This vessel catches the filtrate of a single-use centrifugal filter and carries the filter insert in the rotor. Heights are from its rim.

- Rotor holes: 30.2 mm across, 90 mm deep. Seat: a cone 15.5 mm high, from 27.5 mm across to a 5 mm flat.
- Insert: 26.4 mm across below a 1 mm high cove under its flange, tapering to 25.7 mm at 36 mm below the rim, then narrower down to its foot, 69 mm below the rim. Its flange rests on the rim, flat from 27.4 to 29.4 mm across less a 3.5 mm notch.
- 15 mL of filtrate must stay clear of the foot and be readable at 5, 7.5, 10 and 15 mL.
- Cap: three-start thread, 31.5 mm major, 1.75 mm pitch, 0.6 mm deep, from 6.7 mm below to 2.9 mm above. With the insert out it sits 4 mm lower and seals on the rim, inside a 29.7 mm ring.
- Load at 4,000 × g: 1,120 N on the rim; 1,690 N for the whole filled unit.
- Height up to 129 mm; 4 to 40 °C, water, 70% ethanol.
- 2,000,000 a year.

The rim has to carry the insert and also seal under the cap, so it is a plain flat ring, 27.5 to 29.5 mm across. The flange bears on it at 1,120 / 82 = 14 MPa.

Natural medical polypropylene resists ethanol and lets the level show. The wall is 1.3 mm: 1,690 N over 107 mm² just above the cone is 16 MPa, about half of yield.

A height of 115 mm puts the insert's foot 46 mm above the tip. 15 mL fills to about 40.5 mm, so 5.5 mm stays clear.

The tube is injection moulded, gated at the tip. Bore and outside both taper by about 0.6 degrees, so the core draws and the wall stays even. Split jaws form the thread and the ticks, which are grooves 0.15 mm deep.

The thread starts 1.45 mm below the rim. That engages one full turn with the insert in, and leaves 0.35 mm of travel when the cap seals on the rim.

The model, in OpenSCAD:

```openscad
// Tube. Heights here are measured up from the tip, but FLANGE_Z from the insert's foot; the rim is at 115 mm.

$fn = 120;

LENGTH = 121;
ROOT_R = 0.3;  // inside corners
TIP_D = 5;
CONE_D = 27.5;
CONE_H = 15.5;
TUBE_D = 29.3;
NECK_D = 29.7;
NECK_Z = 104;
STEP_H = 0.8;
BORE_D = 26.9;
RIM_D = 29.5;
TUBE_WALL = 1.3;
THREAD_D = 31.5;
THREAD_Z = 106.3;
PITCH = 1.75;
STARTS = 3;
CAP_H = 13.5;
CAP_ROOF = 1.3;
CAP_LEAD = 0.8;
LINER_T = 1;
SQUEEZE = 0.3;
INSERT_H = 73;
BOWL_D = 26.5;
FLANGE_T = 4;
COVE_W = 0.5;
COVE_H = 1;
TUBE_MARKS = [5000, 7500, 10000, 15000];  // microlitres
TUBE_TICK_FROM = 14;
TUBE_TICK_TO = 33;
TICK_W = 0.4;
TICK_DEPTH = 0.15;
CAP_Z = LENGTH - CAP_H;
LINER_Z = LENGTH - CAP_ROOF - LINER_T;
INSERT_Z = LINER_Z + SQUEEZE - INSERT_H;
FLANGE_Z = INSERT_H - FLANGE_T;
RIM_Z = INSERT_Z + FLANGE_Z;
LEAD = STARTS * PITCH;
THREAD_TOP = CAP_Z + CAP_LEAD + LEAD;

neck = NECK_D / 2;
rim = RIM_D / 2;
crest = THREAD_D / 2;
flank = (crest - neck) * tan(30);

// The arc of radius r that rounds corner i of an outline.
function fillet(points, i, r) =
    let (p = points[i],
         a = points[i - 1] - p,
         b = points[i + 1] - p,
         u = a / norm(a),
         v = b / norm(b),
         half = acos(u * v) / 2,
         m = (u + v) / norm(u + v),
         centre = p + m * r / sin(half),
         middle = atan2(-m.y, -m.x),
         sweep = sign(cross(-a, b)) * (180 - 2 * half),
         steps = ceil(abs(sweep) / 8))
    [for (k = [0 : steps])
        let (t = middle + sweep * (k / steps - 0.5))
        centre + r * [cos(t), sin(t)]];

// The tube's inside, which takes the filtrate, from the floor's centre up to the rim.
room_corners = [
    [0, TUBE_WALL],
    [TIP_D / 2 - TUBE_WALL / 2, TUBE_WALL],
    [CONE_D / 2 - TUBE_WALL, CONE_H + TUBE_WALL / 3],
    [BORE_D / 2, RIM_Z - COVE_H],
    [BOWL_D / 2 + COVE_W, RIM_Z]
];
room = concat(
    [room_corners[0]],
    fillet(room_corners, 1, TUBE_WALL / 2),
    fillet(room_corners, 2, TUBE_WALL / 2),
    [room_corners[3], room_corners[4]]
);

// The tube's outside, from the tip's centre up to the rim.
outer_corners = [
    [0, 0],
    [TIP_D / 2, 0],
    [CONE_D / 2, CONE_H],
    [TUBE_D / 2, NECK_Z - STEP_H],
    [neck, NECK_Z],
    [neck, THREAD_Z - flank],
    [crest, THREAD_Z],
    [crest, THREAD_TOP],
    [rim, THREAD_TOP + flank],
    [rim, RIM_Z]
];
outer = concat(
    [outer_corners[0]],
    fillet(outer_corners, 1, TUBE_WALL),
    fillet(outer_corners, 2, TUBE_WALL),
    [outer_corners[3], outer_corners[4]],
    fillet(outer_corners, 5, ROOT_R),
    [outer_corners[6], outer_corners[7]],
    fillet(outer_corners, 8, ROOT_R),
    [outer_corners[9]]
);

function sum(v) = v * [for (x = v) 1];

// The room's volume below height z, as a stack of cone frusta.
function volume_below(z) = sum([
    for (i = [0 : len(room) - 2])
        let (a = room[i],
             b = room[i + 1],
             h = max(0, min(z, b.y) - a.y),
             r = h > 0 ? a.x + (b.x - a.x) * h / (b.y - a.y) : a.x)
        PI / 3 * h * (a.x * a.x + a.x * r + r * r)
]);

// The height to which that volume fills the room.
function level(microlitres, low = 0, high = RIM_Z) =
    let (z = (low + high) / 2,
         short = volume_below(z) < microlitres,
         lo = short ? z : low,
         hi = short ? high : z)
    hi - lo > 0.02 ? level(microlitres, lo, hi) : round(z * 10) / 10;

// Two V grooves round a wall of radius r, between these angles to each side of the front.
module tick_pair(r, z, start, end) {
    for (angle = [start, -end])
        rotate([0, 0, angle - 90])
            rotate_extrude(angle = end - start)
                polygon([
                    [r - TICK_DEPTH, z],
                    [r + TICK_DEPTH, z - TICK_W],
                    [r + TICK_DEPTH, z + TICK_W]
                ]);
}

module tube() {
    difference() {
        rotate_extrude()
            polygon(concat(outer, [for (i = [len(room) - 1 : -1 : 0]) room[i]]));
        for (volume = TUBE_MARKS) {
            z = level(volume);
            r = (CONE_D + (TUBE_D - CONE_D) * (z - CONE_H) / (NECK_Z - CONE_H)) / 2;
            tick_pair(r, z, TUBE_TICK_FROM, TUBE_TICK_TO);
        }
    }
}

tube();
```
